Needed: 80 mounting panels a year, two to a battery shunter, that carry the motor electronics and lead their heat into a 35 mm steel floor. From the panel's middle, two inverters sit at ±300 mm along it, each with M6 screws at ±70 and ±95 mm; two steering drives at ±160 mm, with screws at ±68 mm across; and a busbar with screws at ±100 mm, 110 mm toward the frame's spine. One panel of each pair also takes a converter on ±50 × ±42 mm. All have 8 mm flanges and M6 × 16 screws. Each inverter sheds about 200 W at full load. The floor offers M8 threads at ±395 and ±130 mm. The spine's wall stands 168 mm from the middle, a battery 280 mm on the other side. The panel is loaded on the bench and lowered in complete.

Heat and threads settle this part. Aluminium 6061-T6 spreads the inverters' 400 W sideways far better than steel and passes it to the floor through the whole underside, so the plate stays bare: the floor's own paint is already in the way.

The size is 820 × 300 mm, just enough to bring the four M8 clearance holes outside the inverters' flanges, which end 380 mm from the middle. The screw heads clear them by about 8 mm.

At 10 mm thick, the plate gives an M6 × 16 screw under an 8 mm flange 8 mm of thread, and the screw's end doesn't reach the floor. No nuts are needed on the underside, so it lies flat. The panel weighs about 6.6 kg.

Laser cutting makes the outline and all holes in one run, then 18 are tapped. Both panels get the converter's four holes, which saves a second drawing.

CAD program (CadQuery, mm):

```python
"""Drive panel."""

import cadquery as cq

SIDES = (-1, 1)
CLEAR = {3: 3.4, 4: 4.5, 5: 5.5, 6: 6.6, 8: 9, 10: 11, 12: 13.5, 16: 17.5, 20: 22}  # ISO 273 clearance holes


def corners(x, y, about=(0, 0)):
    return [(about[0] + i * x, about[1] + j * y) for i in SIDES for j in SIDES]


PANEL = (820, 300, 10)
PANEL_SCREWS = corners(395, 130)
INVERTER_X = 300
INVERTER_SCREWS = corners(70, 95)
SERVO_X = 160
SERVO_SCREWS = [(0, s * 68) for s in SIDES]
BUSBAR_Y = -110
BUSBAR_SCREWS = [(s * 100, 0) for s in SIDES]
CONVERTER_SCREWS = corners(50, 42)

DRIVE_TAPS = [
    *[(s * at + x, y) for s in SIDES for at, screws in ((INVERTER_X, INVERTER_SCREWS), (SERVO_X, SERVO_SCREWS)) for x, y in screws],
    *[(x, BUSBAR_Y + y) for x, y in BUSBAR_SCREWS],
]

panel = (
    cq.Workplane("XY")
    .box(*PANEL)
    .edges("|Z")
    .fillet(8)
    .faces(">Z")
    .workplane()
    .pushPoints(PANEL_SCREWS)
    .hole(CLEAR[8])
    .pushPoints(DRIVE_TAPS + CONVERTER_SCREWS)
    .hole(6)
)

result = panel
```
